Between a hydraulic cylinder and its valve manifold, the oil ways do not line up. This part joins them at 21 MPa and 153 L/min. Datum: the centre of the flat on the cylinder, which is 141 mm wide and 390 mm high. Round end caps project 17 mm beyond the flat above and below it.

Cylinder ports: two chambers at height ±78 mm on the centre line, 16 mm bore; bearing feeds at ±140 mm, 32 mm to one side; leakage drains at ±172 mm, 32 mm to the other, all four 10 mm bore.

Manifold ports, 16 mm: lower chamber at −45.4 mm and upper chamber at +5.4 mm on the centre line; bearing feed at −124 mm, on the feeds' side. The drain leaves downward by hose, M22 × 1.5.

The cylinder has M12 threads at ±57 mm across, at heights of ±55 and ±155 mm. The manifold's four M12 screws come at ±57 mm, at −98 and +30 mm. Twelve a year.

Three upright galleries solve the mismatch: bearing feed, chambers and drain, side by side. The plate is C45 flat bar, 63 × 139.7 × 388 mm, with both sealing faces milled.

The galleries are 20.5 mm, drilled from both ends and tapped M22 × 1.5 for plugs and the drain hose. The outer two meet in the middle. The centre pair stops short, with 20.7 mm of steel between the chambers. Side by side, 11.5 mm remain between galleries.

They lie 34 mm from the cylinder's face, so that the plugs' 27 mm collars pass the end caps with 3 mm to spare.

The ports have O-ring seats 2 mm deep on both faces. Eight M12 screws, sunk below the manifold's face, hold the plate to the cylinder.

The part in CadQuery (millimetres):

```python
"""Port plate. The origin is on the cylinder's axis, at floor level, with z up: the brief's datum lies at x = -135, y = 0, z = 1140.
The manifold is towards -x, and the bearing feeds are on the -y side."""

import cadquery as cq

UP, DOWN = (0, 0, 1), (0, 0, -1)
EAST = (1, 0, 0)
WEST = (-1, 0, 0)
PITCH = {5: 0.8, 6: 1, 8: 1.25, 10: 1.5, 12: 1.75, 16: 2, 20: 2.5, 24: 3}
CLEARANCE = {5: 5.5, 6: 6.6, 8: 9, 10: 11, 12: 13.5, 16: 18, 20: 22, 24: 25}
DRILL_POINT = 0.3  # height of a 118 degree point, in diameters


class Holes:
    """A pattern of like holes: their mouths, the way in, the drill and its depth to the shoulder."""

    def __init__(self, at, way, d, depth, through=False, flat=False, thread=0, tap_depth=0):
        self.at = at
        self.way = way
        self.d = d
        self.depth = depth
        self.through = through
        self.flat = flat
        self.thread = thread
        self.tap_depth = tap_depth


def clear(at, way, screw, depth):
    return Holes(at, way, CLEARANCE[screw], depth, through=True)


def tapped(at, way, thread, length, pitch=0, depth=0):
    pitch = pitch or PITCH[thread]
    depth = depth or round(length + 3 * pitch)
    return Holes(at, way, round(thread - pitch + 0.01, 1), depth, thread=thread, tap_depth=length)


def counterbored(at, way, d, depth):
    return Holes(at, way, d, depth, flat=True)


def grid(xs, ys, zs):
    return [(x, y, z) for x in xs for y in ys for z in zs]


def both(size, middle=0):
    return (middle - size, middle + size)


BODY_Z = 945
BODY_L = 390
BODY_FLAT = 135
BODY_MID = BODY_Z + BODY_L / 2
CUSHION_L = 20
PORT_GROOVE = (18, 123)
BUSH_SPIGOT = 88
JET_S, DRAIN_S = 55, 23  # distances of the bearing feeds and the drains from the cylinder's ends
CHAMBER_FLOOR = BODY_Z + BUSH_SPIGOT
PLATE_T, PLATE_W, PLATE_L = 63, 139.7, 388
PLATE_OUT = -BODY_FLAT - PLATE_T
GALLERY_X, GALLERY_Y, GALLERY_DEPTH = -BODY_FLAT - 34, 32, 198
MAIN_D = 16
PILOT_D = 10
CHAMBER_PORT = BODY_MID - CHAMBER_FLOOR - CUSHION_L - PORT_GROOVE[0] / 2
PLATE_SCREW_Y, PLATE_SCREW_Z = 57, (*both(55, BODY_MID), *both(155, BODY_MID))
MANIFOLD_SCREW_Z = (1042, 1170)
DUMP_Z = 1016
VALVE_Z = 1120
VALVE_PORT_R = 25.4
LIFT_Z, LOWER_Z = both(VALVE_PORT_R, VALVE_Z)
RING_SEAT = 2
JET_Z, DRAIN_Z, CHAMBER_Z = both(BODY_L / 2 - JET_S, BODY_MID), both(BODY_L / 2 - DRAIN_S, BODY_MID), both(CHAMBER_PORT, BODY_MID)
MAIN_PORTS = grid([-BODY_FLAT], [0], CHAMBER_Z)
PILOT_PORTS = grid([-BODY_FLAT], [-GALLERY_Y], JET_Z) + grid([-BODY_FLAT], [GALLERY_Y], DRAIN_Z)
PLATE_BOTTOM, PLATE_TOP = both(PLATE_L / 2, BODY_MID)
VALVE_MAIN_PORTS, BEARING_PORT = grid([PLATE_OUT], [0], (LIFT_Z, LOWER_Z)), (PLATE_OUT, -GALLERY_Y, DUMP_Z)
MAIN_RING_SEATS = [counterbored(MAIN_PORTS, WEST, MAIN_D + 6, RING_SEAT), counterbored([*VALVE_MAIN_PORTS, BEARING_PORT], EAST, MAIN_D + 6, RING_SEAT)]
PILOT_RING_SEATS = counterbored(PILOT_PORTS, WEST, PILOT_D + 6, RING_SEAT)
PLATE_SCREWS = counterbored(grid([PLATE_OUT], both(PLATE_SCREW_Y), PLATE_SCREW_Z), EAST, 20, 13)
PLATE_FACE_HOLES = [Holes(MAIN_PORTS, WEST, MAIN_D, -BODY_FLAT - GALLERY_X), Holes(PILOT_PORTS, WEST, PILOT_D, -BODY_FLAT - GALLERY_X),
                    Holes([*VALVE_MAIN_PORTS, BEARING_PORT], EAST, MAIN_D, GALLERY_X - PLATE_OUT),
                    clear(PLATE_SCREWS.at, EAST, 12, PLATE_T), PLATE_SCREWS, *MAIN_RING_SEATS, PILOT_RING_SEATS,
                    tapped(grid([PLATE_OUT], both(PLATE_SCREW_Y), MANIFOLD_SCREW_Z), EAST, 12, 28)]
TOP_GALLERIES = tapped(grid([GALLERY_X], (-GALLERY_Y, 0, GALLERY_Y), [PLATE_TOP]), DOWN, 22, 16, 1.5, depth=GALLERY_DEPTH)
JET_GALLERY, DRAIN_GALLERY = (tapped([(GALLERY_X, y, PLATE_BOTTOM)], UP, 22, 16, 1.5, depth=GALLERY_DEPTH) for y in both(GALLERY_Y))
LIFT_GALLERY = tapped([(GALLERY_X, 0, PLATE_BOTTOM)], UP, 22, 16, 1.5, depth=round(LIFT_Z - PLATE_BOTTOM + MAIN_D / 2))
PLATE_GALLERIES = [TOP_GALLERIES, JET_GALLERY, DRAIN_GALLERY, LIFT_GALLERY]


def drill(body, *patterns):
    """Cuts hole patterns into the body."""
    for holes in patterns:
        way = cq.Vector(*holes.way)
        for at in holes.at:
            mouth = cq.Vector(*at)
            body = body.cut(cq.Solid.makeCylinder(holes.d / 2, holes.depth, mouth, way))
            if holes.thread:
                body = body.cut(cq.Solid.makeCylinder(holes.thread / 2, holes.tap_depth, mouth, way))
            if not (holes.through or holes.flat):
                shoulder = mouth + way * holes.depth
                body = body.cut(cq.Solid.makeCone(holes.d / 2, 0, DRILL_POINT * holes.d, shoulder, way))
    return body


plate = cq.Workplane(origin=(PLATE_OUT + PLATE_T / 2, 0, BODY_MID)).box(PLATE_T, PLATE_W, PLATE_L)

result = drill(plate, *PLATE_GALLERIES, *PLATE_FACE_HOLES)
```
